Two of a 155 g drone's four rotors turn clockwise, seen from above. Each has two of these blades, pivoted so that they fold. Datum: the pivot's axis and the middle of the blade's root; mm.

- The pivot is a post 4.2 across, 5.75 from the rotor's axis, in a gap 2.2 high between a hub and a bar, both 7.2 wide.
- Fold freely by 90° to either side; spin alone holds the blade out.
- Reach no more than 52.9 from the pivot, where the body's flank begins. Beyond 27, stay less than 6 below the datum, over the arm's shoulder.
- A rotor gives 0.38 N in hover at about 7,200 rpm and 0.67 N at 9,600 rpm, for 7 mN m at most.
- Fingers will touch it: no sharp edges.
- 800,000 a year.

Thin sections must hold their twist at 9,600 rpm, so the blade is moulded in glass-filled nylon.

It reaches 51.3 mm from the pivot, for a rotor 114 mm across; slow air over a large disc costs least power. The chord is widest, 15.3 mm, at 20 mm out. The pitch there is about 22° and falls to 13° at 45 mm, because the outer blade moves faster. Thickness falls from 1.8 mm near the root to 1 mm at the tip. The edges end in a 0.7 mm land, which is kind to fingers and lets the mould fill. The tip is rounded.

The root is a disc 7 mm across and 2 mm thick with a 4.4 mm bore, so it turns with 0.2 mm of play both ways. A blade of about 0.83 g pulls with 24 N. Beside the bore 2 x 1.3 x 2 = 5.2 mm² remains, which sees 4.6 MPa.

The model, in CadQuery:

```python
"""Clockwise blade."""

import cadquery as cq

PLAY = 0.2  # between moulded pieces that move
HUB_WIDTH = 7.2
HUB_POST = 4.2
BLADE_ROOT = 2
BLADE_EDGE = 0.7  # a land in place of a sharp edge
BLADE_ROWS = [  # from the pivot; leading and trailing edge across; both edges up; thickness
    (2.6, 2.2, -2.2, 0, 0, 1.8),
    (4.6, 3, -3, 0.15, -0.15, 1.8),
    (8.5, 4.4, -5, 1.2, -1.7, 1.6),
    (13.5, 5.6, -6.8, 2.2, -3, 1.4),
    (20, 6.4, -7.8, 2.4, -3.4, 1.2),
    (29, 6.3, -7.6, 1.9, -2.9, 1.1),
    (37, 5.4, -6.6, 1.1, -2.3, 1.1),
    (45, 3.8, -5.1, 0.2, -1.8, 1),
    (51.7, 1.9, -3.2, -0.6, -1.4, 1),
]
BLADE_TIP = (47.3, 4)  # centre and radius of its rounding


def blade_section(reach, lead, trail, lead_z, trail_z, thick):
    """A cambered section with a small land at each edge."""
    land, half = BLADE_EDGE / 2, thick / 2
    deepest = lead + (trail - lead) * 0.42
    deepest_z = lead_z + (trail_z - lead_z) * 0.42 + 0.04 * max(lead - trail - 6, 0)
    return (
        cq.Workplane("YZ", origin=(reach, 0, 0))
        .spline([(lead, lead_z + land), (deepest, deepest_z + half), (trail, trail_z + land)])
        .lineTo(trail, trail_z - land)
        .spline([(deepest, deepest_z - half), (lead, lead_z - land)], includeCurrent=True)
        .close()
        .val()
    )


def make_anticlockwise_blade():
    centre, radius = BLADE_TIP
    blade = cq.Workplane(obj=cq.Solid.makeLoft([blade_section(*row) for row in BLADE_ROWS]))
    rounding = (
        cq.Workplane("XY", origin=(0, 0, -5))
        .moveTo(centre, (BLADE_ROWS[-1][1] + BLADE_ROWS[-1][2]) / 2)
        .circle(radius)
        .extrude(10)
    )
    beyond_tip = (
        cq.Workplane("XY", origin=(0, 0, -5))
        .moveTo((centre + 1 + 60) / 2, 0)
        .rect(60 - (centre + 1), 20)
        .extrude(10)
        .cut(rounding)
    )
    hub = cq.Workplane("XY").cylinder(BLADE_ROOT, HUB_WIDTH / 2 - 0.1)
    bore = cq.Workplane("XY").circle((HUB_POST + PLAY) / 2).extrude(10, both=True)
    return blade.cut(beyond_tip).union(hub).cut(bore)


result = make_anticlockwise_blade().mirror("XZ")
```
